Some riders of a stand-on trike want a seat, so the deck needs a fixed socket for a post with an M16 threaded end. The socket stands upright in the deck's spine, a steel tube 50 wide, 40 high and 3 mm thick, and comes up through a 27 mm hole in the tread plate, whose top lies 43 mm above the spine's underside. It carries a seated rider of 1,180 N, up to 50 mm off the post's axis, among wet boots and grit; 200 are needed each year.

A nut on the spine's 3 mm top wall would bend that wall whenever the rider sits off centre. I run the socket through the whole spine, so it can be welded to both walls. The moment of 1,180 × 50 = 59 N·m then becomes a couple of 59/0.037 = 1.6 kN, one force in each wall.

It is turned from S235, which welds without preheating. The outside is 24.8 mm, which leaves 4.4 mm of wall round the M16 thread and about 1 mm of play in a 27 mm hole. That is too little for the upper weld: the tread plate lies on the spine, and a fillet with 3 mm legs is 24.8 + 2 × 3 = 30.8 mm across, so it would hold the plate up. I therefore ask the tread plate's designer to open the hole from 27 to 33 mm, which clears the weld by 1.1 mm all round. To keep the 27 mm hole, the socket could be 21 mm thick at the most, with only 2.5 mm of wall between the weld and the thread.

At 49 mm long it ends flush with the spine's underside and stands 6 mm above the tread. The post's shoulder therefore bears on steel and not on the tread plate. The thread goes right through, so grit and water fall out below.

The model, in OpenSCAD:

```openscad
// Seat socket.

$fn = 96;

SPINE_H = 40;
SEAT_SOCKET = [[23.8, 0], [24.8, 0.5], [24.8, SPINE_H + 8.5], [23.8, SPINE_H + 9]];  // takes the seat post's M16 end

// Half the section of a turned piece, from its [diameter, length] points.
module half_section(outside, inside) {
    polygon([
        for (p = outside) [p[0] / 2, p[1]],
        for (i = [len(inside) - 1 : -1 : 0]) [inside[i][0] / 2, inside[i][1]]
    ]);
}

outside = SEAT_SOCKET;
inside = [[16, 0], [16, SEAT_SOCKET[len(SEAT_SOCKET) - 1][1]]];

rotate_extrude()
    half_section(outside, inside);
```
